The mast of a greenhouse robot ends in two open aluminium profiles, 1.5 m above the path. One part is to close them, keep their tops at the right distance and carry the radio aerials. Each robot has one, so five are made a year.

From the front profile's axis, rearward, in mm:

- Profiles 70 wide and 35 deep, at 0 and 144. Each has two M8 threads in its end, 17.5 either side of the centreline.
- Three aerials in a row at 30.5, 24 apart, the middle one on the centreline. Their threaded necks are 6.35 across and 8 long. Each takes a nut 2 high and 8 across flats from below, in the free space between the profiles.
- Leaves drip on it, and people reach past it.

Nothing here needs depth, so the cap is a flat plate, laser cut from 3 mm 5052-H32 and tumbled to take the burr off.

- Its outline is 70 x 179 mm, the same as the outside of the two profiles. It covers both open ends, and no edge sticks out to catch a sleeve.
- Four 9 mm holes take the M8 screws and tie the two tops together.
- Three 6.6 mm holes take the aerials. Plate and nut use 3 + 2 = 5 mm of the 8 mm neck, so the nut has its full thread. The row lies 13 mm behind the front profile's face, which leaves room for the nuts.
- The corners have a 2 mm radius, like the profiles.

The model, in build123d:

```python
"""Mast cap. The front profile's axis is at y = -254.5, y points rearward, and the underside lies on z = 0."""

from build123d import *

CLEAR = {2: 2.3, 2.5: 2.8, 3: 3.4, 4: 4.5, 5: 5.5, 6: 6.6, 8: 9}
PLATE = 3
COLUMN_W = 70
COLUMN_D = 35
COLUMN_Y = (-254.5, -110.5)
SLOT_X = COLUMN_D / 2
AERIAL_X = (-24, 0, 24)
AERIAL_Y = -224
COLUMN_SCREWS = [(x, y) for y in COLUMN_Y for x in (-SLOT_X, SLOT_X)]

with BuildPart() as cap:
    with BuildSketch():
        with Locations((0, sum(COLUMN_Y) / 2)):
            RectangleRounded(COLUMN_W, COLUMN_Y[1] - COLUMN_Y[0] + COLUMN_D, 2)
        with Locations(*COLUMN_SCREWS):
            Circle(CLEAR[8] / 2, mode=Mode.SUBTRACT)
        with Locations(*[(x, AERIAL_Y) for x in AERIAL_X]):
            Circle(CLEAR[6] / 2, mode=Mode.SUBTRACT)
    extrude(amount=PLATE)

result = cap.part
```
